Two hose connections are welded into the 1 mm stainless walls of a small box that catches hot solder blown in by air. Each goes through a 30.2 mm hole and takes a hose of 30 mm bore on the outside; one hose is held by an 8 mm wide clip. The box is 46 mm deep inside, and the two connections face each other from opposite walls, 34 mm apart sideways. Inside, the inlet should release the solder near the far wall, and the outlet should not draw it straight off. Make both the same part: 600 a year.

A hose of 30 mm bore and a 30.2 mm hole both suit standard 30 x 1 tube, so the part is a sawn length of stainless 304. The 1 mm wall matches the sheet that it is welded to. Tumbling takes off the saw's burr, which would cut the hose.

A length of 40 mm serves both places, because the welder chooses how far it goes in. As inlet it stands 16 mm out, enough for the hose and its clip, and 23 mm in, halfway to the far wall. As outlet it stands 22 mm out and 17 in, so solder that runs down the wall passes round its rim and not into it. The two inner ends stay 6 mm apart front to back.

The part in CadQuery (millimetres):

```python
"""Dross spigot."""

import cadquery as cq

PIPE_D = 30
PIPE_WALL = 1
SPIGOT_L = 40

# The XZ workplane faces -Y, so the pipe is extruded backwards to run along +Y
result = (
    cq.Workplane("XZ")
    .circle(PIPE_D / 2)
    .circle(PIPE_D / 2 - PIPE_WALL)
    .extrude(-SPIGOT_L)
)
```
